A small solar panel shows a line of solder and bright wiring down the middle of its face, and this piece hides it. The panel is 60 mm square. On its centre line lie busbars 2 mm wide with ribbons 1.5 mm wide soldered on them, and at 27 mm either side of the centre there is a solder pad 3 mm square; all of it must be covered, even when the piece is laid slightly askew. The cells are 52 mm long across this line, and hiding it may cost at most 5 % of the light that falls beside the busbars. Between ribbon and front film there is 0.15 mm of height. The piece is fitted by hand, then laminated in at 135 °C; 50,000 are needed a year.

Width is the one real choice here. At 4 mm, the strip covers the busbar with 1 mm to spare on each side and the pads with 0.5 mm. It shades 2 mm of the 50 mm of cell beside the busbar, which is 4 %. A 5 mm strip would take 6 %.

It is black self-adhesive PET, which bears the laminating heat. At 0.05 mm it uses a third of the height under the film. The adhesive holds it in place until the encapsulant sets round it.

The length is the panel's full 60 mm. The ends then line up with the panel's edges and need no other mark. The price is that both ends are exposed at the edge, where moisture could creep in.

A steel-rule die cuts the plain rectangle from the roll.

The part in OpenSCAD (millimetres):

```openscad
// Masking tape.

$fn = 96;

SIDE = 60;
TAPE_W = 4;
TAPE_T = 0.05;
length = TAPE_W;
width = SIDE;
thickness = TAPE_T;

translate([-length / 2, -width / 2, 0])
    cube([length, width, thickness]);
```
